- Front end of the fairing along the back of an underwater vehicle; it leads the water up over the hull to the fairing's roof.
- Datum: the front face of the rear fairing, x forward, heights from the hull's axis.
- Rear fairing at that face: roof at 110 mm and 64 mm wide, 74 mm wide at height 90. It has two holes, 6.4 mm across and 6 deep, 20 mm either side of the middle at height 99. The joint is permanent.
- It has a solid core 50 mm wide with a 4 mm air passage at height 104, and slits in its flanks that flood and drain both pieces.
- Hull: 180 mm in diameter. A shell ahead slides off forward from a seam at x 82, which must stay uncovered.
- A camera's foot overlaps the roof by 7 mm.
- 1 m/s; 20 a year.

Trapped air would upset the vehicle's trim, so this hollow piece has to fill and empty through its neighbour. A 6 mm bulkhead continues the rear core and supports the camera's foot. A 4 mm hole near its top carries the air aft, and water passes on both sides of it.

Sintered PA12 gives the lofted skin in one build, 3 mm thick at the roof and about 4 mm on the slopes, with no mould for 20 a year. The underside follows the hull with 0.1 mm to spare.

The roof slopes down and ends at x 73, which leaves 9 mm to the seam. The skin would run out to nothing a few millimetres further on, so it is cut back there to leave an edge that survives handling.

Two 6 mm pegs, 5 mm long, line the piece up while the adhesive sets.

CAD program (CadQuery, mm):

```python
"""Fairing nose. The brief's datum, the rear fairing's front face, lies at x = 388 here; heights are the same."""

import cadquery as cq

HULL_R = 90
FAIRING_TOP, FAIRING_SPLIT, FAIRING_WALL, FAIRING_EDGE = 110, 388, 3, 4
FAIRING = [(70, -28, 513, 102, 30, 40), (90, 20, 465, 74, 23, 33), (FAIRING_TOP, 68, 417, 64, 16, 26)]  # height, from x, to x, width, aft and fore corner radius
CORE_W = 50  # solid under the camera
FAIRING_END = 461


def block(x, y, z):
    """A box between pairs of coordinates."""
    return cq.Workplane(origin=(sum(x) / 2, sum(y) / 2, sum(z) / 2)).box(x[1] - x[0], y[1] - y[0], z[1] - z[0])


def blister(rows, edge, inset=0):
    """A fairing's body, lofted through its plans."""
    plans = []
    for z, x0, x1, width, aft, fore in rows:
        x0, x1, y = x0 + inset, x1 - inset, width / 2 - inset
        aft, fore = aft - inset, fore - inset
        plan = (
            cq.Workplane(origin=(0, 0, z - inset))
            .moveTo(x0 + aft, -y)
            .lineTo(x1 - fore, -y)
            .tangentArcPoint((fore, fore))
            .lineTo(x1, y - fore)
            .tangentArcPoint((-fore, fore))
            .lineTo(x0 + aft, y)
            .tangentArcPoint((-aft, -aft))
            .lineTo(x0, -y + aft)
            .tangentArcPoint((aft, -aft))
            .close()
        )
        plans.append(plan.val())
    body = cq.Workplane(obj=cq.Solid.makeLoft(plans, len(plans) == 2))
    return body.faces(">Z").edges().fillet(edge - inset)


cavity = blister(FAIRING, FAIRING_EDGE, FAIRING_WALL).cut(
    block((FAIRING_SPLIT - 6, FAIRING_SPLIT + 6), (-CORE_W / 2, CORE_W / 2), (60, 120))
)
hull = cq.Workplane("YZ", origin=(FAIRING_SPLIT - 10, 0, 0)).circle(HULL_R + 0.1).extrude(100)
# air leaves the nose
vent = cq.Workplane("YZ", origin=(FAIRING_SPLIT + 7, 0, FAIRING_TOP - 6)).circle(4 / 2).extrude(-40)
pegs = (
    cq.Workplane("YZ", origin=(FAIRING_SPLIT, 0, FAIRING_TOP - 11))
    .pushPoints([(-20, 0), (20, 0)])
    .circle(6 / 2)
    .extrude(-5)
)

result = (
    blister(FAIRING, FAIRING_EDGE)
    .intersect(block((FAIRING_SPLIT, FAIRING_END), (-60, 60), (60, 120)))
    .cut(cavity)
    .cut(hull)
    .cut(vent)
    .union(pegs)
)
```
